- Front cover of the cabinet on a mobile robot, with a handle on top; staff take it off to reach the electrics.
- Datum: machine centre on the floor, x to the rear, z up.
- The cabinet walls end at z = 593.6. There they are 480 mm wide with 45 mm corners, and the front face is at x = -383. The next cover starts at x = 105.8.
- Supports under the lid, all at z = 615: cross angles at x = -100, -5 and 88, and M5 threaded posts at x = -292 and -160 on the middle line.
- Handle: screwed to those posts through the lid. Its grip passes 10 mm above the lid's top. Fingers need at least 25 mm under it. A bar lies below, its top at z = 595.
- Emergency stop button for a 22.3 mm hole at x = -341, on the middle line.
- 50 a year.

Fingers need 25 under a grip that is only 10 above the lid, so the lid itself has to give way. That points to a formed sheet: 3 mm ABS, vacuum formed, with a well 102 x 66 and 19 deep under the handle. It gives 29 for the fingers, and its underside ends 1 above the bar. The well's walls slope 30 degrees and its edges are rounded, so that the sheet isn't drawn thin.

The top is at 618, so its underside rests on the cross angles and posts. The rim comes down to 594, 0.4 above the cabinet walls, and follows their 45 mm corners. It leans in 1.5 over its height to leave the mould.

The rear end is cut square at x = 105, 0.8 from the next cover. Two 6 mm holes take the handle's screws, which also hold the lid down, and a 22.3 hole takes the stop button.

The part in CadQuery (millimetres):

```python
"""Lid."""

import math
import cadquery as cq

BASE_H = 352
CAB_L, CAB_TOP, CAB_R, CAB_LEAN = 796, 618, 45, 3.5
CAB_W = 480
LID_Z = 594
LID_T = 3
LID_EDGE = 16
LID_INSET = 1.5  # of the walls, from the lid's foot to its top
LID_SEAM_X = 105  # the lid's rear end
HANDLE_X = -226
HANDLE_SCREWS = 132
WELL_L, WELL_W, WELL_DEEP, WELL_DRAFT, WELL_EDGE = 102, 66, 19, 30, 6  # for the fingers, formed in the lid
STOP_X = -341
BUTTON_HOLE = 22.3

HANDLE_FEET = [(HANDLE_X + s * HANDLE_SCREWS / 2, 0) for s in (-1, 1)]
LID_FRONT = (LID_Z - BASE_H) * math.tan(math.radians(CAB_LEAN)) - CAB_L / 2


def hood_body(wall=0.0):
    """The formed cover as one solid; with a wall, the room inside it."""
    height = CAB_TOP - LID_Z
    slope = LID_INSET / height
    inset = wall * math.hypot(1, slope) - wall * slope
    outline = (
        cq.Sketch()
        .rect(CAB_L / 2 - LID_FRONT - 2 * inset, CAB_W - 2 * inset)
        .vertices()
        .fillet(CAB_R - inset)
    )
    return (
        cq.Workplane("XY", origin=((LID_FRONT + CAB_L / 2) / 2, 0, LID_Z - wall))
        .placeSketch(outline)
        .extrude(height, taper=math.degrees(math.atan(slope)))
        .faces(">Z")
        .edges()
        .fillet(LID_EDGE - wall)
    )


def with_well(body, wall=0.0):
    """The lid's body, or with a wall the room inside it, with the hollow under the handle."""
    lean, z = math.radians(WELL_DRAFT), CAB_TOP - wall
    grow = wall / math.cos(lean) - wall * math.tan(lean)
    well = (
        cq.Workplane("XY", origin=(HANDLE_X, 0, z))
        .slot2D(WELL_L + 2 * grow, WELL_W + 2 * grow)
        .extrude(-WELL_DEEP, taper=WELL_DRAFT)
    )
    top = body.cut(well)
    for level, r in ((z, WELL_EDGE + LID_T - wall), (z - WELL_DEEP, WELL_EDGE + wall)):
        rim = cq.selectors.BoxSelector(
            (HANDLE_X - WELL_L, -WELL_L, level - 0.01),
            (HANDLE_X + WELL_L, WELL_L, level + 0.01),
        )
        top = top.edges(rim).fillet(r)
    return top


# the formed top, up to the seam
behind_seam = (
    cq.Workplane("YZ", origin=(LID_SEAM_X, 0, 0))
    .rect(2 * CAB_W, 3 * CAB_TOP)
    .extrude(CAB_L)
)
lid = (
    with_well(hood_body())
    .cut(with_well(hood_body(LID_T), LID_T))
    .cut(behind_seam)
)

# holes for the handle's screws and the stop button
lid = (
    lid.faces(">Z")
    .workplane(origin=(0, 0, CAB_TOP))
    .pushPoints(HANDLE_FEET)
    .hole(6, LID_T + 2)
    .pushPoints([(STOP_X, 0)])
    .hole(BUTTON_HOLE, LID_T + 2)
)

result = lid
```
